Top and ends of a tug's drive unit, which turns ±90° under the frame, rises 20 mm, sinks 12 mm and rocks 3° to either side; 120 a year. In mm from swivel axis and floor:

- Two 6 mm steel side plates, 196 over all, end at z 127. The left runs from 225 ahead to 88 behind, the right reversed.
- Two warm motors, 92 thick, lie across at 141 ahead and behind, z 79.
- On the axis, a fixed 100 mm flange with screws ends at z 144. Two fixed 22 mm rubber buffers end at z 115, their pegs at z 110, at radius 70, 35° either side of straight ahead, and stop the turn with 1,050 N. Cables drop between them, and a fixed 22 mm sensor hangs there, down to z 135.
- Two steel pads, 24 × 15 × 5 mm, are welded under the top, flush with the edges that meet the buffers.
- Front: a sensor bracket on two M5 screws, 70 each side, z 114; a cable at z 58.
- Rear: a junction box on M4 screws 60 apart, centred 40 left, z 89, plugged in by hand from behind.

One strip of 3 mm S235, laser-cut and folded down at both ends, makes top and ends in a single piece. It is 456 mm long and 200 mm wide, so it overlaps the side plates by 2 mm on each side, where it is welded. The ends reach down to z 20.

The opening in the top does most of the work. A radius of 58 mm clears the flange when the unit rises. For the rest of the turn it widens to 88 mm, which passes buffers, sensor and cables. The two edges where it narrows again are the swivel's stops. Each runs 11 mm beside a radial line, the buffer's own radius, so it meets the rubber squarely at 90°. Alone, the 3 mm edge would cut the rubber; the pad welded under it makes the face 18 mm high. With the unit 12 mm down, the edge meets only the last 3 mm of rubber, and the pad comes to bear on the peg's end.

Two windows of 56 × 110 mm let the motors' heat out. The rear end has a hand opening beside the junction box's holes. The front has holes for two press-in M5 nuts and a 12 mm cable hole.

The model, in CadQuery:

```python
"""Drive housing. Top and both ends of the drive unit. The ends of the opening in its top stop the swivel.
x runs rearward from the swivel axis, y to the right, z up from the floor."""

import math
import cadquery as cq


def polar(radius, angle):
    return radius * math.cos(math.radians(angle)), radius * math.sin(math.radians(angle))


CLEAR = {3: 3.4, 4: 4.5, 5: 5.5, 6: 6.6, 8: 9, 10: 11, 12: 13.5}
SMALL_GROMMET_HOLE = 12
CLINCH = {3: (4.2, 6.3, 1.5), 4: (5.4, 7.9, 2), 5: (6.4, 8.7, 2)}  # self-clinching nut: hole, body, height
CLINCH_HOLE = {d: sizes[0] for d, sizes in CLINCH.items()}
EDGE_BREAK = 0.3  # cut edges of the long sheets, which are brushed, and their holes from a finger's width; smaller pieces are tumbled
HOUSING_X, HOUSING_Y, HOUSING_Z0, HOUSING_Z1, HOUSING_T = 228, 100, 20, 130, 3
MOTOR_X = 141
BRACKET_SCREWS = [(-70, 114), (70, 114)]
TAPE_PORT_Z = 58
JUNCTION_Y = -40
JUNCTION_Z = 89
JUNCTION_HOLES = 60
SWIVEL = 90
PEG_ANGLE = 35
SWIVEL_OPENING = 88
COLUMN_OPENING = 58
STOP_ANGLE = 180 - PEG_ANGLE - SWIVEL
BUFFER_D = 22

t = HOUSING_T
top = cq.Workplane("XY", origin=(0, 0, HOUSING_Z1))
front = cq.Workplane("YZ", origin=(-HOUSING_X, 0, 0))
rear = cq.Workplane("YZ", origin=(HOUSING_X, 0, 0))

# folded sheet; its bends have the inside radius t
inside = (
    cq.Workplane("XY", origin=(0, 0, HOUSING_Z0))
    .box(2 * (HOUSING_X - t), 2 * HOUSING_Y, HOUSING_Z1 - HOUSING_Z0 - t, centered=(True, True, False))
    .edges("|Y and >Z").fillet(t)
)
housing = (
    cq.Workplane("XY", origin=(0, 0, HOUSING_Z0))
    .box(2 * HOUSING_X, 2 * HOUSING_Y, HOUSING_Z1 - HOUSING_Z0, centered=(True, True, False))
    .edges("|Y and >Z").fillet(2 * t)
    .cut(inside)
)

# opening for the column and the swivel; its straight ends lie half a buffer off the radius at the stop angle
x1, y1 = polar(SWIVEL_OPENING, STOP_ANGLE - math.degrees(math.asin(BUFFER_D / 2 / SWIVEL_OPENING)))
x0, y0 = polar(COLUMN_OPENING, STOP_ANGLE - math.degrees(math.asin(BUFFER_D / 2 / COLUMN_OPENING)))
opening = (
    top.moveTo(x1, y1)
    .threePointArc((-SWIVEL_OPENING, 0), (x1, -y1))
    .lineTo(x0, -y0)
    .threePointArc((COLUMN_OPENING, 0), (x0, y0))
    .close()
    .extrude(-t)
)

# vents over the motors
vents = (
    top.pushPoints([(-MOTOR_X, 0), (MOTOR_X, 0)])
    .rect(56, 110)
    .extrude(-t)
    .edges("|Z").fillet(12)
)

rear_opening = (
    rear.polyline([(-14, 32), (84, 32), (84, 114), (12, 114), (12, 58), (-14, 58)])
    .close()
    .extrude(-t)
    .edges(cq.selectors.NearestToPointSelector((HOUSING_X - t / 2, 12, 58))).fillet(4)
    .edges("|X and <Y").fillet(6)
    .edges("|X and (>Y or >Z)").fillet(8)
)

tape_port = front.center(0, TAPE_PORT_Z).circle(SMALL_GROMMET_HOLE / 2).extrude(t)

housing = housing.cut(opening).cut(vents).cut(rear_opening).cut(tape_port)

# break the cut edges on both faces of the sheet, but not its bend lines or the edges across its thickness
housing = (
    housing.edges()
    .filter(
        lambda e: e.Length() > t + 0.1
        and (abs(e.Length() - 2 * HOUSING_Y) > 0.1 or e.Center().z < HOUSING_Z0 + 0.1)
    )
    .chamfer(EDGE_BREAK)
)

# screw holes
bracket_holes = front.pushPoints(BRACKET_SCREWS).circle(CLINCH_HOLE[5] / 2).extrude(t)
junction_holes = (
    rear.pushPoints([(JUNCTION_Y + way * JUNCTION_HOLES / 2, JUNCTION_Z) for way in (-1, 1)])
    .circle(CLEAR[4] / 2)
    .extrude(-t)
)

result = housing.cut(bracket_holes).cut(junction_holes)
```
